At the roller end of a pallet truck's push rod we need a bearing eye. Datum: the axis and middle of a 20 mm pin that crosses between two carrier plates, 96 mm apart inside.

The eye holds two flanged bushes, 23 mm outside and 16.5 long including a 1.5 mm flange, one at each end. Allow 0.5 mm of play per side. The rod is a flat bar, 40 wide and 25 high, that meets the eye in the middle; its centre line passes 3 mm below the pin's axis. It pushes with 23 kN while the carrier swings 47°.

The fork's top surface is 16.4 mm above the pin's axis with the forks down, when a pallet slides over it, and 16.0 at the least as they rise. Nothing may stand above it. Yearly number: 400.

Between the plates there is room for 96 − 2 × 1.5 − 2 × 0.5 = 92 mm, and that is the length. I saw it from S355 tube, 32 mm outside with a 5 mm wall. At 16 mm radius it lies 0.4 mm under the fork's top when a pallet slides over, and comes level with it at most.

The rod is welded to the middle, and the heat would pull a finished bore out of round. So the bore is line-reamed to 23 mm afterwards, right through, with a 0.6 mm lead-in at each end for the bushes.

A wall of 4.5 mm is left. The rod pushes over 40 mm in the middle, and the bushes carry near the ends, so the tube bends: 11.5 kN × 28.5 mm over 2,360 mm³ gives 139 MPa, even if the pin inside is not counted. The bushes see 23,000 / (2 × 16.5 × 20) = 35 MPa.

The part in FreeCAD (millimetres):

```python
"""Rod sleeve. The pin's axis is z; one end lies on z = 0, so the pin's middle, the brief's datum, is at z = 46."""

import FreeCAD as App
import Part
from FreeCAD import Vector

PIN_D = 20
BUSH_WALL = 1.5
END_PLAY = 0.5
SEAT_D = PIN_D + 2 * BUSH_WALL
SEAT_LEAD = 0.6
CARRIER_X = 48
SLEEVE_D = 32
ROD_EYE_L = 2 * (CARRIER_X - BUSH_WALL - END_PLAY)


def turned(*points):
    """Half the section of a turned piece, through (diameter, z)."""
    corners = [Vector(d / 2, 0, z) for d, z in points]
    return Part.Face(Part.makePolygon(corners + corners[:1]))


def seat_cutter(d, length):
    """A reamed seat along z from 0, with a lead-in at each end."""
    section = turned((0, 0), (d + 2 * SEAT_LEAD, 0), (d, SEAT_LEAD), (d, length - SEAT_LEAD), (d + 2 * SEAT_LEAD, length), (0, length))
    return section.revolve(Vector(0, 0, 0), Vector(0, 0, 1), 360)


def make_rod_sleeve():
    tube = Part.makeCylinder(SLEEVE_D / 2, ROD_EYE_L)
    return tube.cut(seat_cutter(SEAT_D, ROD_EYE_L))


result = make_rod_sleeve()
Part.show(result)
```
